Each of a gantry's four legs is bolted on at both ends, so that the machine can be taken apart for transport. We need the piece that the leg bolts to, welded to the end carriage below or to the platform above.

Datum is the leg's centre line. The leg is a 150 mm square tube with an end plate 180 x 250 x 14 mm. That plate has four 18 mm holes at 55 mm either side across the rails and 101 mm either side along them. The carriage's top is 180 mm wide. Under the platform a guide track ends 100 mm from the centre, on the inboard side.

There is no access behind the piece for nuts. Each joint takes 9 kN down and 0.5 kN m along the rails. Eight per machine, 240 a year.

With no room for nuts, the pad itself must hold the thread. I make it 20 mm thick and tap four M16 holes to the end plate's pattern. An M16 x 30 bolt passes the 14 mm end plate and takes 16 mm of thread, one diameter, without reaching the structure behind.

The moment is light work for these bolts: 0.5 kN m over 202 mm is 2.5 kN, or 1.2 kN a bolt.

The outline matches the end plate, 180 x 250 mm. It covers the carriage's full width and stays 10 mm clear of the track's end. The corners have a 5 mm radius. S235 plate, laser-cut and then tapped, suits a flat piece that is welded on.

CAD program (build123d, mm):

```python
"""Leg pad."""

from build123d import *

PAD_W = 180
PAD_L = 250
PAD_T = 20
LEG_BOLTS = [(x, y) for x in (-55, 55) for y in (-101, 101)]
CUT = Mode.SUBTRACT


def outline(points, plane=Plane.XY, holes=(), radius=0):
    """A polygon with round holes (x, y, diameter) and rounded corners."""
    if sum(a[0] * b[1] - b[0] * a[1] for a, b in zip(points, [*points[1:], points[0]])) < 0:
        points = points[::-1]
    with BuildSketch(plane) as sketch:
        Polygon(*points, align=None)
        if radius:
            fillet(sketch.vertices(), radius)
        for x, y, d in holes:
            with Locations((x, y)):
                Circle(d / 2, mode=CUT)
    return sketch.sketch


def oblong(x0, x1, y0, y1, holes=(), radius=0, plane=Plane.XY):
    return outline([(x0, y0), (x1, y0), (x1, y1), (x0, y1)], plane, holes, radius)


def centred(w, h, holes=(), radius=0, plane=Plane.XY):
    return oblong(-w / 2, w / 2, -h / 2, h / 2, holes, radius, plane)


def sized(points, d):
    return [(x, y, d) for x, y in points]


w = PAD_W
h = PAD_L
t = PAD_T
holes = sized(LEG_BOLTS, 16)
radius = 5

with BuildPart() as part:
    extrude(centred(w, h, holes, radius), t)

result = part.part
```
